Design the fixed holder for a beam-splitting plate and an aiming reticle. Datum is the point where the line of sight meets the plate's front face, at 45°, sending infrared to a detector at one side.

The plate is 20 × 16 × 1. The reticle is 12 × 1.5, its front face 19 mm behind the datum, with 10 mm clear for sight between them. All sits in a 32 bore, inside a sliding lens carrier that must pass without touching. The carrier's through slot is 23 wide with 3.5 corner radii; at all positions it leaves free the space from 27 behind to 11.5 ahead. The carrier is 31.95 across, and its key lets it turn 0.54° each way.

An eyepiece sleeve screws in from behind: M16 × 0.75, 5 mm of thread, its end 21 behind the datum. An M3 set screw in the tube, on the side away from the detector, stops 14.5 from the axis, 19.5 behind. 1,000 a year; stray light matters.

Plate and reticle must keep their distance, so one piece seats both. It is turned from 6061 to 31.95 for the 32 bore, which centres it, then milled to 22.4 wide, which clears the moving slot by 0.3 a side. A width of 22.8 would clear it by 0.1 a side, but only while the two stand square. When the carrier turns 0.54° in its key, the slot's wall comes 0.105 nearer at the ends of such a holder's flats, 11.2 from their middle, and they would touch. Of the 0.3 a side, the carrier's turn takes 0.11, the holder's own turn on its set screw 0.04 and the two sliding fits 0.05, which leaves 0.1.

The full-width body runs from 23.5 behind the datum to 8 ahead, exactly between the slot's corner radii. A smaller hub, 20 across, continues 2.5 mm further back to give the sleeve's thread its length.

The front is cut off at 45°. A seat 1 mm deep across the slope brings the plate's face flush with it and on to the datum. The plate is bonded there and covers the 10 mm bore. The reticle is bonded against a step 19 mm behind.

A 3.1 mm pocket receives the set screw, which fixes position and angle together. Black anodising swallows visible stray light, but the usual organic dye reflects much of the near infrared that the detector sees. The black must therefore be an inorganic one, from metal salts, which absorbs there too.

The part in OpenSCAD (millimetres):

```openscad
// Splitter holder. z = 0 is the hub's rear face, 26 behind the datum; z runs ahead, x toward the detector.
// HOLDER_Z, SET_Z, RETICLE_Z and SPLITTER_Z count from the instrument's own zero, 37.5 behind the datum.

$fn = 180;

PLAY = 0.05;  // sliding fits, taken off the shaft
SLIP = 0.1;  // spigots and glass seats
TUBE_BORE = 32;
FORK_W = 23;
FORK_PLAY = 0.3;  // a side, as the carrier turns in its key
HOLDER_Z = 11.5;
HOLDER_L = 34;
HOLDER_BORE = 10;
HUB_D = 20;
HUB_L = 2.5;
SET_D = 3;
SET_X = 14.5;
SET_Z = 18;
RETICLE_D = 12;
RETICLE_Z = 18.5;
PINHOLE_X = 19;
SPLITTER = [20, 16, 1];
SPLITTER_Z = RETICLE_Z + PINHOLE_X;  // both images lie equally far from the plate
SLEEVE_D = 16;
SLEEVE_THREAD = 5;

d = TUBE_BORE - PLAY;
reticle = RETICLE_Z - HOLDER_Z;
eps = 0.01;

// Half section of a round piece: corners are [diameter, z].
module section(corners) {
    polygon([for (c = corners) [c[0] / 2, c[1]]]);
}

// Puts its children on the splitter's face, with z out of the holder.
module splitter_face() {
    translate([0, 0, SPLITTER_Z - HOLDER_Z])
        rotate([0, 45, 0])
            children();
}

difference() {
    intersection() {
        rotate_extrude()
            section([
                [SLEEVE_D, 0], [HUB_D, 0], [HUB_D, HUB_L], [d, HUB_L],
                [d, HOLDER_L], [HOLDER_BORE, HOLDER_L], [HOLDER_BORE, reticle],
                [RETICLE_D + SLIP, reticle], [RETICLE_D + SLIP, SLEEVE_THREAD],
                [SLEEVE_D, SLEEVE_THREAD]
            ]);
        cube([2 * d, FORK_W - 2 * FORK_PLAY, 3 * HOLDER_L], center = true);
    }

    // the slanted face
    splitter_face()
        translate([-2 * d, -d, 0])
            cube([4 * d, 2 * d, 2 * d]);

    // the splitter's seat
    splitter_face()
        translate([-SPLITTER[0] / 2 - SLIP, -d / 2, -SPLITTER[2]])
            cube([SPLITTER[0] + 2 * SLIP, d, SPLITTER[2] + eps]);

    // the set screw's spot
    translate([-SET_X, 0, SET_Z - HOLDER_Z])
        rotate([0, -90, 0])
            cylinder(d = SET_D + SLIP, h = d);
}
```
